Twelve iron segments, each wound separately, close into the stator ring of a small servo motor, and this is one sheet of such a segment. Measured from the motor's axis, the ring is 54 mm outside, where it is shrunk into an aluminium body, and its bore must clear a ten-pole rotor of 24.3 mm diameter by about 0.35 mm; the stack is 43.75 mm long and its field alternates at up to 375 Hz. Each tooth takes 58 turns of 0.56 mm wire over a 0.2 mm film, a moulded insulator locates on each end of the stack with a peg 2.34 × 1.14 mm at radius 25.2, and 75 million sheets are needed a year.

At 375 Hz eddy currents matter, so the sheet is thin: 0.35 mm of M270-35A, 125 to a stack. At 75 million a year, stamping is the only candidate, and one compound die pierces the slot and blanks the outline.

- The segment covers 30°. The tooth is 3.6 mm wide, and its sides are open to the winding nozzle until the ring is closed.
- The shoe at the bore spreads to about 4.7 mm and leaves a 2.4 mm mouth to the next one. It also keeps the coil from sliding inward.
- The yoke is 3.3 mm deep at the tooth.
- A round tongue of 0.5 mm radius on one joint enters a matching hollow on the next segment. The segments therefore slide together along the axis and cannot slip radially.
- The peg's slot, 2.4 × 1.2 mm, lies on the tooth's centre line, where the flux parts to left and right and misses the iron least.

The part in OpenSCAD (millimetres):

```openscad
// Lamination.

$fn = 96;

TEETH = 12;
CORE_D = 54;
BORE_D = 25;
SHEET = 0.35;
TOOTH_W = 3.6;
TIP_U = 13.4;
YOKE_U = 23.7;
SLOT_MOUTH = 2.4;
SLOT_R = 0.4;
TONGUE_AT = 25.75;  // each segment keys into the next
TONGUE_R = 0.5;
PEG_U = 25.2;
PEG_W = 2.4;
PEG_T = 1.2;

// The point at a radius and an angle.
function polar(radius, degrees) = radius * [cos(degrees), sin(degrees)];

TOOTH_PITCH = 360 / TEETH;

// Points along a quarter circle, counterclockwise from an angle.
function quarter(centre, radius, from) =
    let (steps = $fn / 4)
    [for (i = [0:steps]) centre + polar(radius, from + 90 * i / steps)];

// Where a line across the tooth at u comes within depth of the joint with the next segment.
function joint_v(u, depth = 0) = u * tan(TOOTH_PITCH / 2) - depth / cos(180 / TEETH);

// One tooth on +x with its share of the yoke.
module segment_outline() {
    inside = BORE_D / 2 - 1;
    outside = CORE_D / 2 + 1;
    tip_r = SLOT_R / 2;
    side = concat(
        [[inside, joint_v(inside, SLOT_MOUTH / 2)], [TIP_U, joint_v(TIP_U, SLOT_MOUTH / 2)]],
        quarter([TIP_U + tip_r, TOOTH_W / 2 + tip_r], tip_r, 180),
        quarter([YOKE_U - SLOT_R, TOOTH_W / 2 + SLOT_R], SLOT_R, 270),
        [[YOKE_U, joint_v(YOKE_U)], [outside, joint_v(outside)]]
    );
    difference() {
        union() {
            difference() {
                intersection() {
                    polygon(concat(
                        [for (p = side) [p.x, -p.y]],
                        [for (i = [len(side) - 1:-1:0]) side[i]]
                    ));
                    circle(d = CORE_D, $fn = 360);
                }
                circle(d = BORE_D, $fn = 360);
            }
            translate(polar(TONGUE_AT, TOOTH_PITCH / 2)) circle(TONGUE_R);
        }
        translate(polar(TONGUE_AT, -TOOTH_PITCH / 2)) circle(TONGUE_R);
    }
}

module peg_slot() {
    hull()
        for (y = [-1, 1] * (PEG_W - PEG_T) / 2)
            translate([PEG_U, y]) circle(d = PEG_T);
}

linear_extrude(SHEET)
    difference() {
        segment_outline();
        peg_slot();
    }
```
